The left foot of a walking frame ends in a soft foam pad 4 mm thick, and this part goes under it as the walking surface. Measured from the point below the ankle, the pad runs from 43 mm behind to 193 mm ahead and is 112 mm wide at the heel, with its toe end shifted 22 mm outward. Three force sensors, 16 mm across and flush with the pad's underside, sit in open windows 140 mm ahead on the centre line and 12 mm behind, 26 mm to each side. They must feel the step of a 70 kg wearer with the 16 kg frame on him, up to 845 N, on a dry indoor floor. Two are made a year.

The sensors lie open in the foam, so the walking surface has to cover them and still pass the load on. I use one unbroken rubber sheet, 5 mm thick. It bears on the flush faces of the sensors, and it keeps grit and hard edges on the floor from pressing on one of them at a single point.

The outline repeats that of the pad, 236 mm long and 112 mm wide at the heel, with rounded toes and heel. The two edges then line up when they are glued, and no lip is left to catch on the floor.

A moulded sole with a pattern would need a tool for two pieces a year. Plain sheet cut by laser needs none, and on a dry floor smooth rubber grips well enough. A worn tread can be peeled off and a new one glued on.

The model, in FreeCAD:

```python
"""Tread left."""

import math

import FreeCAD as App
import Part
from FreeCAD import Vector

FOOT_HALF = 55
HEEL = 42
TOE = -192
TOE_OUT = 22
FOOT_WAIST = -98
TREAD_T = 5


def outline(*corners):
    """A closed outline, anticlockwise: (x, y, radius), rounded at each corner."""
    points = [Vector(x, y, 0) for x, y, _ in corners]
    arcs = []
    for i, (x, y, radius) in enumerate(corners):
        p = points[i]
        back = (points[i - 1] - p).normalize()
        ahead = (points[(i + 1) % len(points)] - p).normalize()
        half_angle = back.getAngle(ahead) / 2
        reach = radius / math.tan(half_angle)
        middle = (back + ahead).normalize() * (radius / math.sin(half_angle) - radius)
        arcs.append((p + back * reach, p + middle, p + ahead * reach))

    edges = []
    for i, (start, middle, end) in enumerate(arcs):
        edges.append(Part.Arc(start, middle, end).toShape())
        edges.append(Part.LineSegment(end, arcs[(i + 1) % len(arcs)][0]).toShape())
    return Part.Face(Part.Wire(edges))


def flat_piece(shape, t):
    """A plate of that outline."""
    return shape.extrude(Vector(0, 0, t))


def foot_outline(more, toe):
    """From the point below the ankle, x runs outward and y to the rear. Ahead of FOOT_WAIST the sole toes out."""
    half = FOOT_HALF + more
    return outline(
        (TOE_OUT - half, TOE - more, toe[1]),
        (TOE_OUT + half, TOE - more, toe[0]),
        (half, FOOT_WAIST, 60),
        (half, HEEL + more, 14),
        (-half, HEEL + more, 14),
        (-half, FOOT_WAIST, 60),
    )


result = flat_piece(foot_outline(1, (30, 24)), TREAD_T)
Part.show(result)
```
